A pivot hub in a pallet truck's fork needs regular greasing, but its wall is too thin to hold a nipple. This piece gives the nipple its seat.

- Hub: weldable steel tube, 34 mm outside and 28 inside, with a 5 mm radial grease hole.
- Nipple: M6, thread 5.5 mm long, 7 mm hexagon. It must point straight out over the grease hole.
- Grease guns reach 400 bar.
- A roller passes 55 mm from the hub's surface. The nipple stands 10.5 mm above its seat, and the gun's coupler needs the rest.
- Floor dust and splashes of grease; 400 pieces a year.

The hub's wall is (34 − 28)/2 = 3 mm, and the nipple's thread is 5.5 mm long. The missing depth has to be added outside.

A disc turned from S355 bar is enough: 14 mm across, 7 mm high, with an M6 thread right through. The nipple's whole thread engages, and grease passes straight on into the hub's hole. At 400 bar the grease pushes on the thread with 40 × 28 = 1.1 kN, which 5.5 mm of M6 in steel holds easily.

The foot stays flat. On a 34 mm hub, its edge stands at most 1.5 mm off the surface, and the weld round it fills that. The diameter leaves 4 mm of steel round the thread, so welding heat doesn't reach a thin rim. With the nipple, it stands 17.5 mm off the hub, well clear of the roller.

CAD program (FreeCAD, mm):

```python
"""Grease boss."""

import FreeCAD as App
import Part
from FreeCAD import Vector

GREASE_BOSS = (14, 7)
GREASE_NIPPLE_D = 6  # thread, major diameter

disc = Part.makeCylinder(GREASE_BOSS[0] / 2, GREASE_BOSS[1])
hole = Part.makeCylinder(GREASE_NIPPLE_D / 2, GREASE_BOSS[1] + 2, Vector(0, 0, -1))

result = disc.cut(hole)
Part.show(result)
```
